- Two of these swing side by side in a vacuum gate valve. They multiply a short stem stroke and lock the gate shut.
- Pins of 4.97 mm, of bare 17-4PH, cross both links, in one line from the anchor pivot: stem link at 33 mm, stop pin at 59 mm, knee at 72 mm.
- Anchor, stem link and next link are 6 mm thick and lie between the pair. Each pin has 12.6 mm between its head and its ring.
- The case's narrow wall is 6.3 mm from the anchor pivot.
- Locked, the pair carries 1.4 kN of thrust. A 5 N·m twist at the knob also bends the pair, with 40 N·m at the stem link's pin and 28 N·m at the stop pin.
- They swing 68°, 2,500 cycles a year, without grease, at 1e-8 mbar and after 150 °C bakes.
- Yearly need: 800.

Bending sets the outline. A plain 11 mm strip would see 40,000 / 110 = 364 MPa at the stem link's pin. I let the link swell to 17 mm there, which brings it down to 40,000 / 282 = 142 MPa for the pair. It tapers to both ends, so the stop pin's hole, where the link is 13 mm wide, becomes the weakest section: 28,000 / 160 = 175 MPa, plus about 30 MPa of thrust.

That is close to the 210 MPa at which 304 yields, so the links are 17-4PH, cut from stock that is already aged.

The pins are 17-4PH too, and dry in vacuum the two gall. Locked, the holes press on the pins with 1,400 / (2 × 3 × 5) = 47 MPa, several times what this steel stands against itself. So the links get a sputtered dry film of molybdenum disulphide after reaming, about 1 µm thick in the holes, which takes 0.002 mm of the 0.03 mm of play there. The holes are wider than they are deep, so sputtering from both faces reaches their walls. The bare pins then turn in the film, where friction is least, and stay still in the 6 mm parts between the pair.

The ends have a 5.5 mm radius. This leaves 3 mm round the holes there and 0.8 mm to the case's narrow wall. At 3 mm thick, the pair leaves 0.6 mm of side play in all on its pins.

A flat outline suits laser cutting. The four 5 mm holes are then drilled and reamed in one set-up, because their spacing decides where the linkage locks.

CAD program (build123d, mm):

```python
"""Upper link."""

from build123d import *

PIN_HOLE = 5  # reamed, then sputtered with 1 µm of molybdenum disulphide: the pins run dry
THIN = 3
EYE_R = 5.5
UPPER_L = 72
UPPER_BELLY = 3
DRIVE_ARM = 33
STOP_ARM = 13
UPPER_HOLES = [(arm, 0) for arm in (0, DRIVE_ARM, UPPER_L - STOP_ARM, UPPER_L)]

with BuildPart() as link:
    with BuildSketch():
        Polygon((0, 0), (DRIVE_ARM, -UPPER_BELLY), (UPPER_L, 0), (DRIVE_ARM, UPPER_BELLY), align=None)
        offset(amount=EYE_R)
    extrude(amount=THIN)
    with Locations(*UPPER_HOLES):
        Hole(PIN_HOLE / 2)

result = link.part
```
